An actuator's piston must land softly if it overruns at either end of its stroke. One design serves both ends.

Take the seat plane as z = 0, with the piston coming from +z.
- Both seats hold a rim up to 1.5 mm thick and 26 mm across, behind a 24 mm opening. At the rear end, four grooves 10 mm wide interrupt the opening's edge.
- At the front end the recess around the opening is 2.5 mm deep, measured from z = 0. The piston must meet the bumper before it reaches that edge.
- In normal running the piston stops at z = 5. Leave it at least 1.5 mm free.
- A 16 mm rod passes through at one end.
- The narrower piston face is a ring from 18.6 to 19.7 mm diameter with two 6 mm gaps.

The piston can arrive at 125 mm/s and then push with 169 N. There is grease about. We need 6,000 a year, two per actuator.

TPU suits this: it is tough, stands grease, and flexes enough for its rim to snap into a seat. At 6,000 a year it is injection moulded. The whole shape lies in the cavity, and the other half is a flat plate with a pin for the bore, so the tool needs no side action.

The rim is 25.6 × 1.5 mm. It fills the seat's depth and catches 0.8 mm a side behind the 24 mm opening, at the rear end between the grooves, so nothing else holds the bumper.

The body is 23.6 mm across and 3 mm thick. That stands 0.5 mm out of the recess and leaves the piston 2 mm free in normal running.

The 18 mm bore clears the rod by 1 mm a side and still backs the whole of the narrow piston ring. That ring has about 26 mm² of contact, so 169 N presses with about 6.5 MPa. Lasting marks from repeated stalls are to be tested.

The model, in CadQuery:

```python
"""Bumper."""

import cadquery as cq

BUMPER_D, BUMPER_BORE, BUMPER_T, BUMPER_FLANGE_D, BUMPER_FLANGE_T = 23.6, 18, 3, 25.6, 1.5

bumper = (
    cq.Workplane("XY")
    .circle(BUMPER_D / 2)
    .circle(BUMPER_BORE / 2)
    .extrude(BUMPER_T)
    .union(
        cq.Workplane("XY")
        .circle(BUMPER_FLANGE_D / 2)
        .circle(BUMPER_BORE / 2)
        .extrude(BUMPER_FLANGE_T)
    )
)

result = bumper
```
